A toy submarine is to make 0.1 m/s on two small propellers, which takes at least 0.014 N from each. This one is the right-handed of the pair; 100,000 are needed a year.

It sits directly on the motor's 1 mm shaft, which sticks out 3.2 mm from the housing's end face and has a straight knurl 1.05 mm across. The motor gives 0.07 mN m at 4,900 rpm and 0.36 mN m stalled, in either direction. The propeller must never rub on the housing. It is pushed on from behind through a guard ring with a 15.5 mm bore, and the struts beside it leave 15 mm across. It works in fresh water and may hit gravel or weed.

With this little torque the blades must be fine. Three blades of 12.6 mm diameter and 5 mm pitch advance 5 x 4,900 / 60 = 410 mm/s at running speed, well above the boat's 100, so they still push at full speed. The thrust is estimated at 0.016 N and has to be tested. The diameter leaves 1.45 mm all round when the propeller passes the guard ring.

The bore is blind and 2.8 mm deep. Pressed home, it bottoms on the shaft's end and leaves 0.4 mm to the housing, so the fitter needs no gauge. At 0.96 mm it is 0.04 mm tight on the shaft and 0.09 on the knurl, which carries the stall torque.

Acetal stands the lasting stretch of a press fit and hardly swells in water. The blades are 0.9 mm thick. A flat parting halfway up the blades would clear their twist by only some 0.03 mm, so the mould parts along the pitch surface under each blade, which keeps the blade's whole edge in one half.

The part in build123d (millimetres):

```python
"""Right-hand propeller. Its front face lies on z = 0, 0.4 mm behind the housing's end face; z runs aft along the shaft."""

import math
from build123d import *

UP = (Align.CENTER, Align.CENTER, Align.MIN)
SHAFT_D = 1
SHAFT_LENGTH = 5.4
NOSE_LENGTH = 2.2
HUB_D, HUB_LENGTH, HUB_GAP, BLADE_HEIGHT = 3.2, 3.6, 0.4, 3
SIDE_PROP = (12.6, 5)  # diameter and pitch
BLADES, BLADE_THICKNESS = 3, 0.9


def outline(points, plane=Plane.XY):
    with BuildSketch(plane) as sketch:
        Polygon(*points, align=None)
    return sketch.sketch


def blade_slab(size, above, below, hand, reach=4):
    """A twisted slab along +x about the pitch surface of a propeller of that size, from `below` under it to `above` over it, as measured square to the surface."""
    (diameter, pitch), sections = size, []
    for r in (0.8, 2, 3.5, 5, diameter / 2 + 0.5):
        slope = hand * min(pitch / (2 * math.pi * max(r, 2.6)), 0.7)
        stretch = math.hypot(1, slope)
        sections.append(outline([(y, BLADE_HEIGHT / 2 + slope * y + lift * stretch) for y, lift in ((-reach, -below), (reach, -below), (reach, above), (-reach, above))], Plane.YZ.offset(r)))
    with BuildPart() as slab:
        loft(sections)
    return slab.part


size = SIDE_PROP

r = size[0] / 2
with BuildPart(mode=Mode.PRIVATE) as blade:
    with BuildSketch():
        Polygon((0.9, -0.8), (r - 0.3, -2.9), (r + 1, 0), (r - 0.3, 2.9), (0.9, 0.8), align=None)
        Circle(r, mode=Mode.INTERSECT)
        fillet(vertices().filter_by(lambda v: abs(v.Y) > 2), 1.3)
    extrude(amount=BLADE_HEIGHT)
    add(blade_slab(size, BLADE_THICKNESS / 2, BLADE_THICKNESS / 2, 1), mode=Mode.INTERSECT)
with BuildPart() as prop:
    Cylinder(HUB_D / 2, HUB_LENGTH, align=UP)
    chamfer(prop.edges().sort_by(Axis.Z)[-1], 0.5)
    with PolarLocations(0, BLADES):
        add(blade.part)
    Cylinder(SHAFT_D / 2 - 0.02, SHAFT_LENGTH - NOSE_LENGTH - HUB_GAP, align=UP, mode=Mode.SUBTRACT)  # 0.04 tight on the shaft and 0.09 on its knurl
    Cone(SHAFT_D / 2 + 0.28, SHAFT_D / 2 - 0.02, 0.3, align=UP, mode=Mode.SUBTRACT)

result = prop.part
```
